A spray lance 668 mm long and about 1 kg in weight swings by hand on a drone's left rear leg, and this piece carries it through chemical mist and 4 g landings. The datum lies on the axis of the 32 mm leg tube, which slopes 36° from vertical with its foot aft and has M5 cross holes 26 mm up and down the tube, where a clamp half closes from the inboard side; the upright M8 pivot stands 58 mm outboard, level with the datum and square to the leg in plan. Two shells of the lance pinch a level 7 mm plate round the pivot, with their shoulder 30 mm out from it, and a 5 mm pin 19.5 mm behind the pivot must lock the lance 49° aft of the line from leg to pivot and again 123° further forward; 20,000 a year.

In a 4 g landing the lance bends its mount with roughly 1 kg x 39 m/s² x 0.45 m = 18 N m. A half shell 80 mm long and 4 mm thick spreads that along the leg. Its edges stop 0.5 mm short of the middle, so that the screws grip the tube before the halves meet. Two bosses hold the M5 threads.

Shell and shelf are one A380 die casting. The shelf is cast up to 9 mm thick, thinning outward with the draft, and both faces are then milled to 7 mm, since the lance's two shells turn on them. The pivot hole is reamed to 8.1 mm, and two 5.1 mm holes take the locking pin, one for each position. Their 0.1 mm of play grows to about 3.5 mm at the lance's tip, which spraying tolerates. A corner of the shelf meets the lance's shoulder and stops it when it is spread, so the pin finds its hole.

The part in FreeCAD (millimetres):

```python
"""Left lance bracket."""

import math

import FreeCAD as App
import Part
from FreeCAD import Vector

LEG_D = 32
SKID_X = 362
LEG_LEAN = 12.1
SHOE_T = 3
SKID_Z = LEG_D / 2 + SHOE_T
SKID = [(-211, 634), (-334, SKID_Z), (-185, SKID_Z), (-82, 59), (200, 59), (300, SKID_Z), (498, SKID_Z), (69, 627)]
LANCE_OFFSET = 58
LANCE_HEADING = 32
LANCE_FOLD = 123
SHELF_T = 7
ORIGIN = Vector(0, 0, 0)
X = Vector(1, 0, 0)
Y = Vector(0, 1, 0)
Z = Vector(0, 0, 1)


def tan(angle):
    return math.tan(math.radians(angle))


def polar(r, angle):
    return r * math.cos(math.radians(angle)), r * math.sin(math.radians(angle))


def outline(points):
    corners = [Vector(x, y, 0) for x, y in points]
    return Part.Face(Part.makePolygon(corners + corners[:1]))


def drafted_block(u, v, height, draft):
    """A block from z = 0 up, u and v to each side at its start; it narrows by the draft on the way."""
    sections = []
    for z in (0, height):
        a, b = u - z * tan(draft), v - z * tan(draft)
        corners = [Vector(-a, -b, z), Vector(a, -b, z), Vector(a, b, z), Vector(-a, b, z)]
        sections.append(Part.makePolygon(corners + corners[:1]))
    return Part.makeLoft(sections, True, True)


def round_bar(d, x):
    """A cylinder along the x axis, from -x to x."""
    return Part.makeCylinder(d / 2, 2 * x, Vector(0, 0, -x)).rotated(ORIGIN, Y, 90)


def hole(at, along, d, depth):
    return Part.makeCylinder(d / 2, depth + 1, at - along, along)


def half_round(d, x):
    """Half a cylinder along x that lies on z = 0, with draft on its ends."""
    return round_bar(d, x).common(drafted_block(x, d, d, 2))


SLEEVE_GAP = 0.5


def skid_point(y, z):
    return Vector(SKID_X - (z - LEG_D / 2) * tan(LEG_LEAN), y, z)


SKID_PATH = [skid_point(*corner) for corner in SKID]
LEG_DOWN = (SKID_PATH[-2] - SKID_PATH[-1]).normalize()  # the rear leg

BOLT_BOSS = 21
BRACKET_BOLTS = (-26, 26)

LEG_SLOPE = math.degrees(math.acos(-LEG_DOWN.z))
BRACKET_AXIS = LEG_DOWN.cross(Z)
BRACKET_TURN = LANCE_HEADING - math.degrees(math.atan2(BRACKET_AXIS.y, BRACKET_AXIS.x))
SHELF_START = 28
KNUCKLE_STEP = 30
INDEX_X = -19.5
INDEX_D = 5
ON_REAR_LEG = App.Placement(ORIGIN, App.Rotation(X, 180 + LEG_SLOPE) * App.Rotation(Y, 90))  # a half shell's place in the bracket
LANCE_PIVOT = Vector(LANCE_OFFSET, 0, SHELF_T / 2)

# threads are plain, at the major diameter
BRACKET_HOLES = [*(hole(ON_REAR_LEG.multVec(Vector(x, 0, LEG_D / 2 - 1)), X, 5, 13) for x in BRACKET_BOLTS),
                 hole(LANCE_PIVOT, -Z, 8.1, SHELF_T + 3),
                 *(hole(LANCE_PIVOT + Vector(*polar(INDEX_X, BRACKET_TURN - fold), 0), -Z, INDEX_D + 0.1, SHELF_T + 3) for fold in (0, LANCE_FOLD))]


def leg_shell(boss):
    bosses = [Part.makeCone(13 / 2, 13 / 2 - boss * tan(2), boss, Vector(x, 0, 0)) for x in BRACKET_BOLTS]
    shell = half_round(LEG_D + 8, 40).multiFuse(bosses).removeSplitter()
    shell = shell.cut(Part.makeBox(198, 198, SLEEVE_GAP, Vector(-99, -99, 0)))
    return shell.cut(round_bar(LEG_D, 60))


def make_right_lance_bracket():
    """Half a shell on the leg, and a level shelf whose corner stops the spread lance."""
    knuckle = App.Placement(Vector(LANCE_OFFSET, 0, 0), App.Rotation(Z, BRACKET_TURN))
    stop = [(p.x, p.y) for p in (knuckle.multVec(Vector(KNUCKLE_STEP, y, 0)) for y in (27, 20))]

    shelf = outline([(SLEEVE_GAP, -22.4), (LANCE_OFFSET + 10, -19), (LANCE_OFFSET + 21, -8), (LANCE_OFFSET + 21, 10), stop[1], stop[0], (SLEEVE_GAP, stop[0][1] + 1.5)])
    shelf.translate(Vector(0, 0, -9))
    shelf = shelf.extrude(Vector(0, 0, 18))
    shelf = shelf.common(drafted_block(SHELF_T / 2 + 1.05, 60, 90, 0.55).rotated(ORIGIN, Y, 90))
    shelf = shelf.cut(round_bar(LEG_D + 2, 60).transformed(ON_REAR_LEG.toMatrix()))

    bracket = shelf.fuse(leg_shell(BOLT_BOSS + 5).transformed(ON_REAR_LEG.toMatrix())).removeSplitter()

    # machined faces of the shelf
    for z in (SHELF_T / 2, -9):
        bracket = bracket.cut(Part.makeBox(99 - SHELF_START, 100, 9 - SHELF_T / 2, Vector(SHELF_START, -50, z)))
    for tool in BRACKET_HOLES:
        bracket = bracket.cut(tool)
    return bracket


piece = make_right_lance_bracket()

result = piece.mirror(ORIGIN, Y)
Part.show(result)
```
